- Function: insulate a transformer's 120 V winding from the earthed foil screen wrapped round it.
- Inside: the winding measures 300.4 × 180.4 mm with 37.7 mm corners. Spacers 10 mm thick, and on one side a metal bar of the same thickness, stand on its two narrow faces; its wide faces are bare.
- Outside: 0.3 mm copper foil, wrapped directly on this part.
- Heights from the coil's middle: winding and foil reach ±210 mm, the coil's ends ±220 mm.
- Test: 10 kV impulse.
- Heat: 220 °C class, in a varnished coil.
- Production: 1200 a year.

The barrier is built up on the coil from aramid sheet, which suits the heat and follows the shape already wound. A preformed sleeve would have to slide over the spacers.

It lies on the spacers at the narrow faces and directly on the winding at the wide ones, so its inside is 320.4 × 180.4 mm. The air ducts stay open on the narrow faces, and no room is spent on the wide ones.

The wall is 1.5 mm. If the whole 10 kV impulse fell across it, the stress would be 10 / 1.5 = 6.7 kV/mm; the impulse test must confirm the finished coil. The sheet is 440 mm tall, so it runs 10 mm past winding and foil at both ends and lengthens the path over its edges.

The part in FreeCAD (millimetres):

```python
"""Inner barrier."""

import FreeCAD as App
import Part
from FreeCAD import Vector

LEG = 110
STACK = 152
WRAP_THICK = 0.5
WINDING_HEIGHT = 420
MARGIN = 10
COIL_HEIGHT = WINDING_HEIGHT + 2 * MARGIN
TUBE_PLAY, TUBE_RADIUS = 1, 4
WEDGE_HEEL = 6
WEDGE_TIP = 1
PACKING = 3
DUCT = 10
LAYER_SHEET = 0.8
SIX_TURNS, SEVEN_TURNS, PRIMARY_BUILD = 9.2, 11.2, 15  # sections of the foil and half a primary, with the aramid between their layers
SHIELD_THICK = 0.3
SEAM_THICK = 0.5
BAND_THICK = 1
COIL_BUILD = (
    ("tube", PACKING + WEDGE_HEEL + WEDGE_TIP, TUBE_PLAY, 2.5),
    ("inner secondary", DUCT, 0, SIX_TURNS),
    ("secondary sheet", 0, 0, LAYER_SHEET),
    ("middle secondary", DUCT, 0, SIX_TURNS),
    ("middle sheet", 0, 0, LAYER_SHEET),
    ("outer secondary", DUCT, 0, SEVEN_TURNS),
    ("inner barrier", DUCT, 0, 1.5),
    ("shield", 0, 0, SHIELD_THICK),
    ("outer barrier", SEAM_THICK + SHIELD_THICK, 0, 1.5),
    ("inner primary", 0, 0, PRIMARY_BUILD - LAYER_SHEET),
    ("primary sheet", 0, 0, LAYER_SHEET),
    ("outer primary", DUCT, 0, PRIMARY_BUILD),
    ("band", 0, 0, BAND_THICK),
)


def coil_layers():
    x, y, radius, layers = STACK / 2 + WRAP_THICK, LEG / 2 + WRAP_THICK, TUBE_RADIUS - TUBE_PLAY, {}
    for name, duct, side, wall in COIL_BUILD:
        x, y, radius = x + duct, y + side, radius + side
        layers[name] = (x, y, radius, wall)  # inside half sizes and corner radius
        x, y, radius = x + wall, y + wall, radius + wall
    return layers


LAYER = coil_layers()
name = "inner barrier"
height = COIL_HEIGHT
lift = 0


def rounded_block(length, width, radius, corner):
    block = Part.makeBox(length, width, height, corner)
    uprights = [e for e in block.Edges if e.BoundBox.ZLength > height / 2]
    return block.makeFillet(radius, uprights)


x, y, radius, wall = LAYER[name]
outside = rounded_block(2 * (x + wall) + lift, 2 * (y + wall), radius + wall, Vector(-x - wall, -y - wall, -height / 2))
inside = rounded_block(2 * x, 2 * y, radius, Vector(-x, -y, -height / 2))

result = outside.cut(inside)
Part.show(result)
```
